- Holds the magnet by which a sensor reads the hip's angle.
- Sits in the end of a hardened steel shaft. From the shaft's end face, the shaft has a counterbore 17 mm across and 3 mm deep, then a bore of 12 mm that runs on.
- Magnet: a disc 6 mm across and 2.5 thick, magnetised across its diameter. Its outer face must lie level with the shaft's end, on the axis; the sensor's chip is 1 mm further out.
- Steel draws the field away from the chip, so the magnet must stay at least 3 mm from any steel.
- No load but the shocks of walking. The magnet must not turn in the shaft, as that would shift the measured angle.
- Dry, indoors. Five a year.

The part has to be non-magnetic, and it is round throughout, so I turn it from 6061 aluminium bar.

A head of 16.9 mm fills the counterbore and a stem of 11.95 mm, 4 mm long, centres it in the bore. The play of 0.1 and 0.05 mm on the diameter is room for glue, which also stops it from turning.

The head is 3 mm high, with a pocket 6.05 mm across and 2.5 deep. The magnet therefore ends level with the shaft, over 4.5 mm of solid metal: 0.5 mm of the head and the 4 mm stem. The counterbore's wall is (17 − 6) / 2 = 5.5 mm from the magnet. The nearest steel is the edge of the 12 mm bore, 3 mm to the side, which just meets the limit. A chamfer of 0.3 mm eases the stem into the bore.

The part in CadQuery (millimetres):

```python
"""Hip magnet holder."""

import cadquery as cq

SHAFT_BORE = 12
MAGNET, GLUE = (6, 2.5), 0.05
HIP_HOLDER = (17, 3, SHAFT_BORE)
HOLDER_STEM = 4


def magnet_holder(head_d, head_h, stem_d):
    """A magnet's holder, from the shoulder that it stops on."""
    return (
        cq.Workplane("XY")
        .circle((head_d - 2 * GLUE) / 2)
        .extrude(head_h)
        .faces("<Z")
        .workplane()
        .circle((stem_d - GLUE) / 2)
        .extrude(HOLDER_STEM)
        .faces("<Z or >Z")
        .edges()
        .chamfer(0.3)
        .faces(">Z")
        .workplane()
        .hole(MAGNET[0] + GLUE, MAGNET[1])
    )


result = magnet_holder(*HIP_HOLDER)
```
